- A servo's gear train needs this step between its second gear and its output; 50,000 a year.
- Datum: z = 0 is the top of a 2 mm hub that it rests on; z up. It spins on a fixed 1.0 mm hardened pin.
- Driven by: pinion of 15 teeth, module 0.2, 20°, shift +0.5, centres 6.0 mm, teeth z = -0.25 to 1.17. Step 3:1.
- Drives: wheel of 31 teeth, module 0.3, 20°, shift -0.45, same centres, z = 1.25 to 3.25.
- Ceiling of moulded nylon at z = 3.55. Side walls 5 mm from the axis.
- Torque at stall: about 48 mN m in, 31.6 N at the output mesh, with shocks from hard landings.
- 344 rpm at the rated speed, greased for life.
- The maker cuts gears from module 0.3 up.

Both meshes fix the tooth counts: 6.0 mm centres allow 60 teeth at module 0.2 and 40 at 0.3, so the wheel has 45 and the pinion 9. Module 0.2 is below what the shop can cut, so wheel and pinion are one metal injection moulding. That also avoids a joint that 48 mN m could turn. 42CrMo4 hardens for the shocks, after the bore is reamed.

Nine teeth would be undercut, so the pinion is shifted +0.45, which leaves 0.6 mm of steel between root and bore. Its tips are shortened to 0.9 of a module to keep a land.

The wheel is 1.0 mm thick, dished to a 0.5 mm web. It ends 0.25 mm under the output wheel. The pinion runs up to z = 3.3, past the full face of its wheel. A 2 mm hub stands 0.1 mm above it, so the hub rubs the ceiling and the teeth do not. That leaves 0.15 mm of end play under a moulded part. The bore is 1.03 mm.

The model, in build123d:

```python
"""Third gear."""

import math
from collections import namedtuple
from build123d import *

HIGH_SEAM_Z = 15.3
LEAD_IN = 0.15
Stage = namedtuple("Stage", "module pinion wheel shift face thinning")
STAGE_1 = Stage(0.15, 11, 59, 0.5, 0.7, 0.02)
STAGE_2 = Stage(0.2, 12, 48, 0.5, 0.8, 0.02)
STAGE_3 = Stage(0.2, 15, 45, 0.5, 1.0, 0.02)
STAGE_4 = Stage(0.3, 9, 31, 0.45, 2.0, 0.01)
PRESSURE_ANGLE, PINION_ADDENDUM = 20, 0.9  # the pinions' tips are shortened to keep a land
WHEEL_GAP = 0.25  # between wheels that pass over each other
END_PLAY = 0.15  # under the moulded cover: of the two gears on the pin, and of the output between its bearings
PINION_OVERHANG = 0.05  # above the wheel that it drives
GEAR_HUB_D = 2
WEB = 0.5
WEB_RIM_D = 7.3
WEB_HUB_D = 3.8
RUNNING_PLAY = 0.03  # of a gear on its pin or spindle
PIN_D = 1
SPIGOT_HEIGHT = 0.4
BOSS_HEIGHT = 0.15
DECK_Z = HIGH_SEAM_Z + SPIGOT_HEIGHT
GEAR_1_Z = DECK_Z + BOSS_HEIGHT
GEAR_2_Z = GEAR_1_Z + STAGE_1.face + WHEEL_GAP
GEAR_3_Z = GEAR_2_Z + STAGE_2.face + WHEEL_GAP
OUTPUT_Z = GEAR_3_Z + STAGE_3.face + WHEEL_GAP
CEILING_Z = OUTPUT_Z + STAGE_4.face + PINION_OVERHANG + WHEEL_GAP
UP = (0, 0, 1)


def polar(radius, angle):
    return radius * math.cos(angle), radius * math.sin(angle)


def involute_teeth(module, count, shift, thinning, addendum=1.0):
    """Outline of a spur gear, with a tooth on +x."""
    pitch_r, alpha = module * count / 2, math.radians(PRESSURE_ANGLE)
    base_r, root_r, tip_r = pitch_r * math.cos(alpha), pitch_r - (1.25 - shift) * module, pitch_r + (addendum + shift) * module
    thickness = module * (math.pi / 2 + 2 * shift * math.tan(alpha)) - thinning

    def half_angle(radius):
        roll = math.acos(min(1, base_r / radius))
        return thickness / (2 * pitch_r) + math.tan(alpha) - alpha - math.tan(roll) + roll

    radii = [root_r + (tip_r - root_r) * k / 5 for k in range(6)]
    rising, falling = ([polar(r, side * half_angle(r)) for r in radii] for side in (-1, 1))
    with BuildLine() as tooth:
        Spline(rising)
        Line(rising[-1], falling[-1])
        Spline(falling)
        Line(falling[0], polar(root_r, 2 * math.pi / count - half_angle(root_r)))
    return Face(Wire([edge.rotate(Axis.Z, 360 * k / count) for k in range(count) for edge in tooth.edges()]))


def pinion_outline(stage):
    return involute_teeth(stage.module, stage.pinion, stage.shift, stage.thinning, PINION_ADDENDUM)


def wheel_outline(stage):
    return involute_teeth(stage.module, stage.wheel, -stage.shift, stage.thinning)


def compound_gear(wheel, pinion, bore_d, pinion_top, hub_d, hub_end):
    """A dished wheel on z = 0 with its pinion above it, and a thrust hub that ends at hub_end, above the pinion or under the wheel."""
    # The trade hobs wheel and pinion and stakes them together. This shop's hobs start at module 0.3, so they are one metal injection moulding
    with BuildPart() as gear:
        extrude(wheel_outline(wheel), wheel.face, UP)
        with BuildSketch(Plane.XY.offset(wheel.face)):
            Circle(WEB_RIM_D / 2)
            Circle(WEB_HUB_D / 2, mode=Mode.SUBTRACT)
        extrude(amount=WEB - wheel.face, mode=Mode.SUBTRACT)
        extrude(Pos(0, 0, wheel.face) * pinion_outline(pinion), pinion_top - wheel.face, UP)
        with BuildSketch():
            Circle(hub_d / 2)
        extrude(amount=hub_end)
        # The pin or spindle enters at the top, where the lead-in also takes the gate off the thrust face.
        with Locations((0, 0, max(pinion_top, hub_end))):
            CounterSinkHole(bore_d / 2, bore_d / 2 + LEAD_IN, counter_sink_angle=90)
    return gear.part


pinion_top = OUTPUT_Z + STAGE_4.face + PINION_OVERHANG - GEAR_3_Z

result = compound_gear(STAGE_3, STAGE_4, PIN_D + RUNNING_PLAY, pinion_top, GEAR_HUB_D, CEILING_Z - END_PLAY - GEAR_3_Z)
```
